- Joins a panel light to the tilting socket of its stand. Datum: the tilt axis, with the panel upright.
- Panel: its lower edge is 22 mm above the axis and its back 5 mm behind it. From 2.7 mm in front of the axis this edge slopes up toward the back, 16 degrees off square, and rounds into it with a 5.5 mm radius. Four M3 threads in the back lie 17.5 mm either side of the middle, 38 and 60 mm up. Ribs on the back leave 46 mm between them; a raised pod starts 70 mm up.
- Socket: four blades about 3 mm thick, 6.2 mm apart, with ends of 8.3 mm radius. Its shoulder lies 12 mm from the axis.
- An M6 bolt with a 10 mm hexagon head runs along the axis. A wing handle tightens it with up to 2 N·m, and nothing else holds the head.
- Friction must hold 2.8 N·m through 195 degrees of tilt.
- 20,000 a year.

Four blades ask for five fins, which gives eight friction faces. The fins are 3 mm thick at the socket's 6.2 mm pitch, so about 0.1 mm is free at each face until the bolt draws them together. Their 8.3 mm radius clears the shoulder by 3.7 mm.

I mould it in PA6-GF30, which is stiff enough for thin fins and lets fins, plate and bolt seat come out as one piece. The fins thin by half a degree to both sides of the axis, where the mould parts.

A web under the panel's edge ties the fins together. Above it they run on as ribs, up to 4 mm proud of a 44 x 36 mm plate. The plate's screw rows are 22 mm apart, so 2.8 N·m pulls each screw of one row with about 64 N.

A 15 mm collar on one side holds a hexagon pocket, 10.2 mm across flats and 2.8 mm deep. It keeps the bolt's head from turning, so the wing needs only one hand. One slide forms pocket and hole.

CAD program (CadQuery, mm):

```python
"""Knuckle."""

import math

import cadquery as cq

depth = 15
pivot_drop = 22
pivot_z = 10
fin_t, fin_pitch, fin_r, pivot_hole = 3, 6.2, 8.3, 6.3
key_flats, key_d, key_seat, key_h = 10.2, 15, 1.4, 4.2  # the collar that seats and keys the bolt's head
plate_w, plate_from, plate_to, rib_h, mount_x, mount_ys = 44, 30, 66, 4, 17.5, (38, 60)
knuckle_w = 4 * fin_pitch + fin_t
mount_screws = [(x, y) for x in (-mount_x, mount_x) for y in mount_ys]

knuckle_top = [(pivot_drop - 0.4, -fin_r), (pivot_drop - 0.2, 0), (pivot_drop + 2.7, depth - pivot_z)]

back = depth - pivot_z

# they thin a little to both sides of the pivot
fins = (
    cq.Workplane("XY")
    .rarray(fin_pitch, 1, 5, 1)
    .rect(fin_t, 150)
    .extrude(fin_r + rib_h, both=True, taper=0.5)
)

knuckle = (
    cq.Workplane("YZ")
    .polyline([
        (0, -fin_r),
        *knuckle_top,
        (plate_to - 2, back),
        (plate_to - 2.1, fin_r + 1),
        (plate_from + 6, fin_r + rib_h),
        (plate_from - 4, fin_r + rib_h),
        (pivot_drop - 4, fin_r),
        (0, fin_r),
    ])
    .threePointArc((-fin_r, 0), (0, -fin_r))
    .close()
    .extrude(knuckle_w / 2, both=True)
    .intersect(fins)
)

# the web that ties the fins under the panel
web = (
    cq.Workplane("YZ")
    .polyline([
        (pivot_drop - 2.8, -fin_r),
        *knuckle_top,
        (plate_from + 1, back),
        (plate_from + 1, fin_r),
        (pivot_drop + 1.5, fin_r),
        (pivot_drop - 2.9, 1),
        (pivot_drop - 3, 0),
    ])
    .close()
    .extrude(2 * fin_pitch, both=True)
)

plate = (
    cq.Workplane("XY", origin=(0, (plate_from + plate_to) / 2, back))
    .placeSketch(cq.Sketch().rect(plate_w, plate_to - plate_from).vertices().fillet(4))
    .extrude(fin_r - back, taper=1)
    .faces(">Z")
    .workplane(origin=(0, 0, 0))
    .pushPoints(mount_screws)
    .hole(3.4)
)

collar = (
    cq.Workplane("YZ")
    .workplane(offset=0.1 - knuckle_w / 2)
    .circle(key_d / 2)
    .extrude(-key_h - 0.1)
)
key = (
    cq.Workplane("YZ")
    .workplane(offset=-key_seat - knuckle_w / 2)
    .polygon(6, key_flats / math.cos(math.pi / 6))
    .extrude(-key_h)
)
pivot = cq.Workplane("YZ").circle(pivot_hole / 2).extrude(knuckle_w / 2 + key_h, both=True)

result = knuckle.union(web).union(plate).union(collar).cut(key).cut(pivot)
```
